Design the front half of the head's shell, 200 a year. Datum: the tilt axis, which lies in the joint with the back half. x is to the robot's right, y forward, z up.

The back half is 224 × 180 mm at the joint, centred at z 19, with screws at (±83, −33) and (±71, 76). The face display's glass is a soft rectangle, 204 × 152 × 1.5 mm, centred at z 13, its front at y 65. Its body behind is 143 × 82 mm, z −34 to 48, 6 deep from the glass's front. A camera needs an 8 mm hole at (−73, 63).

A metal bracket carries the shell: its front face is at y 50, with screws at (±30, −45) and (±30, 72). Round ears, 94 mm across, sit over the joint at z 24. The neck, 101 mm wide and from y −54 to 4, ends at z −58; the head tilts 20° up and 35° down. It also turns 80° to each side above the torso, whose top is at z −92. Microphones on the bracket hear through three slots in the top, 14 × 3 mm, at x −36, 0 and 36; the joint halves them. Load: the 170 g display and light knocks.

The display decides this shell. Its glass lies flush in a 1.5 mm recess with 0.5 mm of room round it, and is glued to a bed left all round a 152 × 91 mm window for the body. The wall stays 2.5 mm behind the glass too, because the inside steps back with it.

I mould it in PC-ABS and pull it forward. Four short bosses reach back to the bracket, so the display's weight goes straight into metal. The back half's screws need posts some 60 mm long, and solid posts would sink and dent the glass's bed. They are cored from the front, and the glass hides the mouths.

The joint halves the ears' round openings, and the underside is cut away so that the neck clears at both ends of the tilt. With the face fully down and turned aside, the chin passes only 0.65 mm above the torso, which the shells' tolerances can use up. I therefore ask the neck's designer to stand the yoke on 1 mm washers, one round each of its four screws. They lift the whole head and make the gap 1.65 mm, and this shell keeps its shape. Until they are in, the gap stays at 0.65 mm. The outside is painted.

CAD program (build123d, mm):

```python
"""Head front. Here x points to the robot's left and y backward; the tilt axis lies at y -25, z 1320."""

import math
from functools import cache
from build123d import *

BOSS, BOSS_PILOT = 6.5, 2.3  # for 2.9 thread-forming screws
GLASS_T = 1.5
HEAD_PART, HEAD_WALL, HEAD_FULL, FACE_Y, FACE_Z, FACE_W, FACE_H = -25, 2.5, 3.5, -90, 1333, 204, 152
HEAD_FRONT = [(HEAD_PART, 112, 90, 1339), (-50, 111.2, 88.7, 1338.3), (-70, 110, 86.1, 1336.4), (-83, 108.4, 83, 1334.5), (FACE_Y, 105, 79, FACE_Z)]
HEAD_REAR = [(HEAD_PART, 112, 90, 1339), (0, 110.5, 88.5, 1339), (25, 105, 83, 1340), (45, 92, 72, 1340), (57, 74, 56, 1340), (62, 52, 38, 1340)]
EAR_D = 94
EAR_Z = 1344
FACE_CAMERA, FACE_GAP = (73, 1383), 0.5
FACE_SCREWS = [(side * 30, z) for side in (1, -1) for z in (1275, 1392)]
HEAD_SCREWS = [(side * x, z) for side in (1, -1) for x, z in ((83, 1287), (71, 1396))]
BRACKET_Y = -75
FRONT = Plane.XZ
REAR = Plane(origin=(0, 0, 0), x_dir=(-1, 0, 0), z_dir=(0, 1, 0))
SIDE = Plane.YZ
BELOW = (Align.CENTER, Align.CENTER, Align.MAX)
LEAST_DRAFT = 0.55


def polar(r, angle, centre=(0, 0)):
    return (centre[0] + r * math.cos(math.radians(angle)), centre[1] + r * math.sin(math.radians(angle)))


def outline(corners, plane=Plane.XY):
    """A face through corners (u, v) or (u, v, radius)."""
    points, runs = [Vector(c[0], c[1]) for c in corners], []
    for k, corner in enumerate(corners):
        p, r = points[k], corner[2] if len(corner) > 2 else 0
        a, b = (points[k - 1] - p).normalized(), (points[(k + 1) % len(points)] - p).normalized()
        half = math.acos(max(-1, min(1, a.dot(b)))) / 2
        runs.append([p + a * (r / math.tan(half)), p + (a + b).normalized() * (r / math.sin(half) - r), p + b * (r / math.tan(half))] if r else [p])
    edges = []
    for run, after in zip(runs, runs[1:] + runs[:1]):
        edges += [Edge.make_three_point_arc(*run)] if len(run) == 3 else []
        edges += [Edge.make_line(run[-1], after[0])] if (run[-1] - after[0]).length > 1e-6 else []
    face = Face(Wire(edges))
    return plane * (face if face.normal_at().Z > 0 else -face)


def panel(u0, u1, v0, v1, r=0, plane=Plane.XY):
    """A rectangle between those limits, with round corners."""
    return outline([(u0, v0, r), (u1, v0, r), (u1, v1, r), (u0, v1, r)], plane)


def disc(r, plane=Plane.XY, centre=(0, 0)):
    return plane * Pos(*centre) * Face(Wire.make_circle(r))


def holes(plane, spots, d, depth=400):
    """Holes down from the plane."""
    with Locations([plane * Pos(*spot) for spot in spots]):
        Cylinder(d / 2, depth, align=BELOW, mode=Mode.SUBTRACT)


def posts(plane, spots, d, length, taper=LEAST_DRAFT):
    """Drafted posts that end on the plane, d across there, and reach back from it."""
    return Compound([Solid.make_cone(d / 2 + length * math.tan(math.radians(taper)), d / 2, length, Plane(plane.location * Pos(*spot, -length))) for spot in spots])


def eased(rows, step):
    """Rows at even steps on curves that pass through the given ones and never overshoot them."""
    gaps = [math.hypot(b[0] - a[0], max(abs(v - u) for u, v in zip(a[1:4], b[1:4]))) for a, b in zip(rows, rows[1:])]
    rates = [[(v - u) / h for u, v in zip(a, b)] for a, b, h in zip(rows, rows[1:], gaps)]
    slopes = [rates[0], *([2 * p * q / (p + q) if p * q > 0 else 0 for p, q in zip(a, b)] for a, b in zip(rates, rates[1:])), rates[-1]]
    out, count = [], round(sum(gaps) / step) + 1
    for i in range(count):
        s, k = i * sum(gaps) / (count - 1), 0
        while k < len(gaps) - 1 and s > gaps[k]:
            s, k = s - gaps[k], k + 1
        t, h = s / gaps[k], gaps[k]
        out.append([(1 + 2 * t) * (1 - t) ** 2 * a + t * (1 - t) ** 2 * h * p + t * t * (3 - 2 * t) * b + t * t * (t - 1) * h * q for a, b, p, q in zip(rows[k], rows[k + 1], slopes[k], slopes[k + 1])])
    return out


def squircle(half_w, half_h, plane, centre=(0, 0)):
    """A full, soft rectangle."""
    reach = lambda a: (abs(math.cos(a) / half_w) ** HEAD_FULL + abs(math.sin(a) / half_h) ** HEAD_FULL) ** (-1 / HEAD_FULL)
    angles = [math.atan2(half_h * math.sin(a), half_w * math.cos(a)) for a in (math.pi * (k / 16 - 0.5) for k in range(32))]
    return plane * Face(Wire([Edge.make_spline([Vector(*polar(reach(a), math.degrees(a), centre)) for a in angles], periodic=True, parameters=list(range(33)))]))


def brick(x0, x1, y0, y1, z0, z1):
    return Solid.make_box(x1 - x0, y1 - y0, z1 - z0, Plane((x0, y0, z0)))


def rod(r, plane, length, centre=(0, 0)):
    return Solid.extrude(disc(r, plane, centre), plane.z_dir * length)


def prism(face, length):
    return Solid.extrude(face, face.normal_at() * length)


@cache
def head_form(end, t=0):
    """The face half (end = -1) or the back half of the head."""
    rows = HEAD_FRONT if end < 0 else HEAD_REAR
    tip = t + GLASS_T * bool(t) * (end < 0)
    rows = [(y - end * tip * (k / (len(rows) - 1)) ** 2, w - t, h - t, z) for k, (y, w, h, z) in enumerate(rows)]
    form = Solid.make_loft([squircle(w, h, FRONT.offset(-y), (0, z)).outer_wire() for y, w, h, z in eased(rows, 9)])
    return form if t or end > 0 else form - prism(squircle(FACE_W / 2 + FACE_GAP, FACE_H / 2 + FACE_GAP, FRONT.offset(-FACE_Y - GLASS_T), (0, FACE_Z)), 5)


def well(plane, spots, d, floor):
    """Drafted shafts that begin so far behind the plane (floor), d across there, and widen away from it."""
    return posts(plane.offset(-floor), spots, d, 150)


def head_notches(end):
    """The ears' holes, the opening in which the neck swings, and the microphones' slots."""
    neck = [panel(-half, half, 1240, 1230 + half, 8, FRONT.offset(y)).outer_wire() for half, y in ((53, 81 if end < 0 else -80), (55.5, 59 * end))]
    return [rod(EAR_D / 2 + 0.1, SIDE.offset(side * 110 - 20), 40, (HEAD_PART, EAR_Z)) for side in (1, -1)] + [Solid.make_loft(neck, True)] + [brick(x - 7, x + 7, HEAD_PART - 1.5, HEAD_PART + 1.5, 1415, 1440) for x in (-36, 0, 36)]


def face_wells(wider=0):
    """They core the long posts out from under the glass."""
    return well(REAR.offset(HEAD_PART), HEAD_SCREWS, 4.3 + wider, 12 - wider / 2)


face, plate, joint = FRONT.offset(-FACE_Y), REAR.offset(BRACKET_Y), REAR.offset(HEAD_PART)
with BuildPart() as shell:
    add(head_form(-1))
    add([head_form(-1, HEAD_WALL), *head_notches(-1)], mode=Mode.SUBTRACT)
    add([posts(plate, FACE_SCREWS, BOSS, 12), posts(joint, HEAD_SCREWS, BOSS + 1, 62)])
    add(face_wells(), mode=Mode.SUBTRACT)
    holes(plate, FACE_SCREWS, BOSS_PILOT, 11)
    holes(joint, HEAD_SCREWS, BOSS_PILOT, 10)
    extrude(panel(-76, 76, 1281, 1372, 2, face), -6, mode=Mode.SUBTRACT)
    holes(face, [FACE_CAMERA], 8.1, 6)

result = shell.part
```
